Two 18 mm inductive switches report the ends of a cylinder's stroke. They look square at the rod's axis, and their faces are 42.5 mm from it. Their range is 5 mm. Design the piece they detect.

It is welded to the clevis on the rod's end, on a steel flat 14.3 mm from the axis. Measured forward from the rod's shoulder, its middle should pass the switches at 29.5 mm. The flat is solid up to 33.4 mm; beyond that a 26.2 mm wide slot opens in its middle. A round-ended pocket in the flat, 16 by 6.4 mm and 1.9 mm deep, lies across the rod, centred at 27.5 mm. The piece carries no load but gets knocks and oil. One per cylinder, 200 a year.

An inductive switch sees plain steel at its full range, and the piece must weld to steel, so it is S355. It is sawn from flat bar, with the sensing face and tenon milled.

It stands out 25.4 mm, which puts its face 39.7 mm from the axis and 2.8 mm from the switches: well inside their range, yet clear of them. Across the rod it is 25.4 mm wide and covers the 18 mm switch with 3.7 mm over on each side. Along the stroke it is 15.9 mm.

Centred at 29.5 mm, the block overhangs the clevis's slot by 4 mm. The tenon is therefore set 2 mm back from the middle, to meet the pocket in solid metal. It is 1.5 mm high with 0.2 mm of play, and places the block for welding without a jig.

The model, in CadQuery:

```python
"""Target.

Z = 0 is the clevis's flat, 14.3 mm from the rod's axis, and Z points to the switches.
Y = 0 is 29.5 mm from the rod's shoulder, and Y points forward along the rod.
"""

import cadquery as cq

INCH = 25.4
EDGE = 0.4  # broken edges
TARGET_T, TARGET_H, TARGET_REACH = 5 / 8 * INCH, 1 * INCH, 1 * INCH
TENON_W, TENON_L, TENON_H = 6.4, 16, 1.5  # locates the target for welding
TENON_SHIFT = -2
TENON_PLAY = 0.2

tenon = (
    cq.Workplane("XY")
    .center(0, TENON_SHIFT)
    .slot2D(TENON_L - TENON_PLAY, TENON_W - TENON_PLAY)
    .extrude(-TENON_H)
    .faces("<Z")
    .edges()
    .chamfer(EDGE)
)

target = (
    cq.Workplane("XY")
    .box(TARGET_H, TARGET_T, TARGET_REACH, centered=(True, True, False))
    .faces(">Z")
    .edges()
    .chamfer(EDGE)
    .union(tenon)
)

result = target
```
